Grippers bolt to this end piece of a robot arm, which also houses a small circuit board; it carries 5 kg centred 100 mm beyond its face, in splashes and dust. The face, our datum, follows ISO 9409-1-50-4-M6, with a 63 mm register, a 31.5 mm recess and a 6 mm pin at 0°; behind it come a 52 mm board on three M2 screws (43 mm circle, at 90°, 210° and 330°) with its underside at 17 mm, and an M8 x 0.5 socket at 180°, 21 mm back, seated at 37.5 mm radius. A 77 mm coupling ring closes the rear with a 71.9 mm spigot seated at 26.5 mm, a 54.8 mm neck 1.4 mm longer with a 1 mm O-ring round its root, a 2 mm dowel at 0° and twelve M2 screws at 15° plus 30° steps, both on a 62 mm circle, the screws reaching 4.5 mm past the seat; we build 1,500 a year.

The load is light: 5 × 9.81 × 0.1 = 4.9 N m at the face. The interfaces decide the shape, so I turn it from 6061 bar and drill it from three sides. It is anodised with the fits masked, because a coating would change them.

A 55 mm bore gives the 52 mm board 1.5 mm all round. Its floor lies 14 mm from the face, which leaves 3 mm under the board for spacers. That also leaves an 8 mm web behind the 6 mm recess. The M6 drill holes are 10.6 mm deep and stop 3.4 mm short of the floor, so the tool screws open no path for water.

The 11 mm wall takes the M2 threads and the socket's thread. A 12 mm spot face gives the socket a flat seat. The bore's edge is chamfered 1.25 mm to squeeze the O-ring against the neck.

The model, in CadQuery:

```python
"""Tool flange.

The tool face, the brief's datum, lies at Z = -94 and looks toward -Z; the coupling ring comes from +Z.
Angles run anticlockwise from +X, seen from the ring's side.
SMALL holds the sizes of the arm's small joint; this part takes only land, register and mate from it.
"""

import math
import cadquery as cq

WRIST_OFFSET = 102.5
TOOL_OFFSET = 94
PITCH = {2: 0.4, 2.5: 0.45, 3: 0.5, 4: 0.7, 6: 1, 8: 1.25}
REGISTER_PLAY = 0.1  # off an anodised spigot that goes in by hand
LEAD = 0.5  # lead-in chamfer
BREAK = 0.3
CORNER_SEAT = 1.35
DOWEL = 2
DOWEL_LENGTH = 10
DOWEL_GRIP = 3.5
SMALL = dict(offset=WRIST_OFFSET, land=77, port=48, register=72)
SMALL["mate"] = SMALL["port"] - SMALL["offset"]
TOOL_SEAM = SMALL["mate"] - 10
TOOL_SPIGOT_DEPTH = 3
TOOL_RING_CIRCLE = 62
TOOL_RING_THREAD = 5.5
TOOL_SEAM_BEVEL = 0.5
TOOL_ROOM = 55
TOOL_FLOOR = -80
TOOL_SEAT = TOOL_SEAM - TOOL_SPIGOT_DEPTH
TOOL_REGISTER, TOOL_STEP, TOOL_RECESS, TOOL_RECESS_DEPTH = 63, 6.5, 31.5, 6  # ISO 9409-1-50-4-M6
TOOL_CIRCLE, TOOL_THREAD, TOOL_THREAD_DEPTH, TOOL_PIN, TOOL_PIN_DEPTH = 50, 6, 9, 6, 7  # ISO 9409-1-50-4-M6
TOOL_BOARD_CIRCLE = 43
TOOL_BOARD_THREAD = 4.2
TOOL_SOCKET_Z = -73
TOOL_SOCKET = 8
TOOL_SOCKET_SPOT = 12
TOOL_SOCKET_FACE = 37.5


def polar(radius, angle):
    return radius * math.cos(math.radians(angle)), radius * math.sin(math.radians(angle))


def on_circle(diameter, angles):
    return [polar(diameter / 2, a) for a in angles]


def spaced(count, start=0.0):
    return [start + k * 360 / count for k in range(count)]


def corners(profile):
    """A profile of (diameter, z) or (diameter, z, chamfer) as plain (radius, z) points."""
    points, out = [cq.Vector(p[0] / 2, p[1]) for p in profile], []
    for k, p in enumerate(profile):
        beside = (points[k - 1], points[(k + 1) % len(points)])
        out += [points[k] + (q - points[k]).normalized() * p[2] for q in beside] if len(p) > 2 else [points[k]]
    return [(p.x, p.y) for p in out]


def turned(profile):
    """Revolves a profile about Z."""
    return cq.Workplane("XZ").polyline(corners(profile)).close().revolve(360, (0, 0, 0), (0, 1, 0))


def drilled(body, plane, points, diameter, depth):
    return body.copyWorkplane(plane).pushPoints(points).hole(diameter, depth)


def drill_depth(size, depth):
    return depth + 1.5 * PITCH[size] + 0.1


def tapped(body, plane, points, size, depth):
    """A blind thread, with the tap drill's hole below it."""
    body = drilled(body, plane, points, size, depth)
    return drilled(body, plane, points, size - PITCH[size], drill_depth(size, depth))


def reamed(body, plane, points, diameter, depth):
    """A blind hole for a pin, with the drill's hole below it."""
    body = drilled(body, plane, points, diameter, depth)
    return drilled(body, plane, points, diameter - 0.2, depth + 1)


TOOL_HOLES = on_circle(TOOL_CIRCLE, spaced(4, 45))
TOOL_RING_HOLES = on_circle(TOOL_RING_CIRCLE, spaced(12, 15))
TOOL_BOARD_HOLES = on_circle(TOOL_BOARD_CIRCLE, spaced(3, 90))
TOOL_RING_DOWEL = on_circle(TOOL_RING_CIRCLE, [0])


def tool_flange_profile():
    face, seat = -TOOL_OFFSET, TOOL_SEAT
    return [(0, face + TOOL_RECESS_DEPTH), (TOOL_RECESS, face + TOOL_RECESS_DEPTH), (TOOL_RECESS, face, LEAD), (TOOL_REGISTER, face, LEAD), (TOOL_REGISTER, face + TOOL_STEP),
            (SMALL["land"], face + TOOL_STEP, 1.5), (SMALL["land"], TOOL_SEAM, TOOL_SEAM_BEVEL), (SMALL["register"], TOOL_SEAM, BREAK), (SMALL["register"], seat),
            (TOOL_ROOM, seat, CORNER_SEAT - REGISTER_PLAY), (TOOL_ROOM, TOOL_FLOOR), (0, TOOL_FLOOR)]


tool_face = cq.Workplane(cq.Plane(origin=(0, 0, -TOOL_OFFSET), xDir=(1, 0, 0), normal=(0, 0, -1)))
ring_seat = cq.Workplane("XY", origin=(0, 0, TOOL_SEAT))
board_floor = cq.Workplane("XY", origin=(0, 0, TOOL_FLOOR))
socket_side = cq.Workplane("ZY", origin=(-SMALL["land"] / 2, 0, TOOL_SOCKET_Z))

flange = turned(tool_flange_profile())
flange = tapped(flange, tool_face, TOOL_HOLES, TOOL_THREAD, TOOL_THREAD_DEPTH)
flange = reamed(flange, tool_face, [(TOOL_CIRCLE / 2, 0)], TOOL_PIN, TOOL_PIN_DEPTH)
flange = reamed(flange, ring_seat, TOOL_RING_DOWEL, DOWEL, DOWEL_LENGTH - DOWEL_GRIP)
flange = tapped(flange, ring_seat, TOOL_RING_HOLES, 2, TOOL_RING_THREAD)
flange = tapped(flange, board_floor, TOOL_BOARD_HOLES, 2, TOOL_BOARD_THREAD)
flange = drilled(flange, socket_side, [(0, 0)], TOOL_SOCKET_SPOT, SMALL["land"] / 2 - TOOL_SOCKET_FACE)
flange = drilled(flange, socket_side, [(0, 0)], TOOL_SOCKET, (SMALL["land"] - TOOL_ROOM) / 2 + 1)

result = flange
```
